A steered wheel yoke straddles a rail 60 mm wide. At each end of the yoke, this part carries two guide rollers and offers a seat for a sensor.

Origin: on the running surface, at the rail's middle, under the axle. x is across, y along the rail, z up.

- Roller pins: two, 14 mm in diameter, at x = ±68.1, y = 131.5. Their shoulders bear upward at z = 5. They suit a thickness of 12 to 17 mm and take a 24 mm washer on top. They are eccentric: each roller, 75 mm in diameter, turns 1.5 mm off its pin's axis, nominally at y = 130 and 0.6 mm clear of the rail, and turning the pin sets it.
- Yoke cheeks: two steel plates, x = 40 to 52 on each side. Their feet stand at z = 20 from y = 105 to 152. Nearer the axle than y = 105, they reach down to z = 10.
- Sensor foot: two M8 screws from above at x = ±15, y = 142.
- The wheel has a radius of 100 mm about z = 100.
- Each roller pushes sideways with up to 515 N, 20.5 mm below the pin's shoulder.

Yearly need 1,600. The yoke is a permanent assembly.

The cheeks' feet and the pins' shoulders lie 15 mm apart in height, so a flat 15 mm plate fills the gap exactly and suits the pins. It is laser-cut from S235, which welds well to the cheeks.

The bar runs from y = 105, where it meets the cheeks' lower part, to 160, well clear of the wheel, and is 184 mm long. That leaves 17 mm of metal outside each pin hole and a full seat for the washers. These come within 4 mm of the cheeks, so on the cheeks' outer faces the weld is left out from y = 118 to 145. The corners are rounded by 15 mm.

Welding would pull finished holes out of round and out of place. So the pin holes are cut undersize, and reamed to 14 mm after the yoke is welded. The reamer follows the hole and does not bring it back to its place; the eccentric pins make up for that, by up to 1.5 mm either way. The two M8 threads for the sensor go straight into the plate.

Strength does not decide the thickness: one roller's 515 N at 28 mm from mid-plate is only 14 N m.

CAD program (build123d, mm):

```python
"""Roller bar. z = 0 is the floor, 200 mm below the rail's running surface."""

import math
from build123d import *

RAIL_W = 60
ROLLER_D = 75
ROLLER_Y = 130
ROLLER_PLAY = 0.6
ECCENTRIC = 1.5
ROLLER_X = (RAIL_W + ROLLER_D) / 2 + ROLLER_PLAY
ROLLER_BAR_Z, ROLLER_BAR_Y, ROLLER_BAR_W = (205, 220), (105, 160), 184
SENSOR_BOLTS = [(-15, 142), (15, 142)]


def outline(*corners):
    """A face through corners (u, v) or (u, v, radius)."""
    points, ends = [Vector(c[0], c[1]) for c in corners], []
    for k, (corner, p) in enumerate(zip(corners, points)):
        a, b = (points[k - 1] - p).normalized(), (points[(k + 1) % len(points)] - p).normalized()
        r, half = corner[2] if len(corner) > 2 else 0, math.radians(a.get_angle(b)) / 2
        ends.append((p + a * r / math.tan(half), p + (a + b).normalized() * (r / math.sin(half) - r), p + b * r / math.tan(half)) if r else (p,))
    edges = []
    for this, following in zip(ends, ends[1:] + ends[:1]):
        if len(this) == 3:
            edges.append(Edge.make_three_point_arc(*this))
        if (following[0] - this[-1]).length > 1e-6:
            edges.append(Edge.make_line(this[-1], following[0]))
    face = Face(Wire(edges))
    return face if face.normal_at().Z > 0 else -face


def rectangle(u0, u1, v0, v1, r=0):
    return outline((u0, v0, r), (u1, v0, r), (u1, v1, r), (u0, v1, r))


def across(axis, a, b):
    """The sketch plane from which an extrusion of b - a fills a to b along the axis."""
    return {"X": Plane.YZ.offset(a), "Y": Plane.XZ.offset(-b), "Z": Plane.XY.offset(a)}[axis]


def prism(axis, a, b, face, mode=Mode.ADD):
    plane = across(axis, a, b)
    extrude(plane * face, amount=b - a, dir=plane.z_dir, mode=mode)


def bosses(axis, a, b, d, spots=((0, 0),), mode=Mode.ADD):
    with BuildSketch(mode=Mode.PRIVATE) as sketch:
        with Locations(*spots):
            Circle(d / 2)
    prism(axis, a, b, sketch.sketch, mode)


def holes(axis, a, b, d, spots=((0, 0),)):
    bosses(axis, a, b, d, spots, Mode.SUBTRACT)


with BuildPart() as bar:
    prism("Z", *ROLLER_BAR_Z, rectangle(-ROLLER_BAR_W / 2, ROLLER_BAR_W / 2, *ROLLER_BAR_Y, 15))
    holes("Z", *ROLLER_BAR_Z, 14, [(x, ROLLER_Y + ECCENTRIC) for x in (-ROLLER_X, ROLLER_X)])
    holes("Z", *ROLLER_BAR_Z, 8, SENSOR_BOLTS)

result = bar.part
```
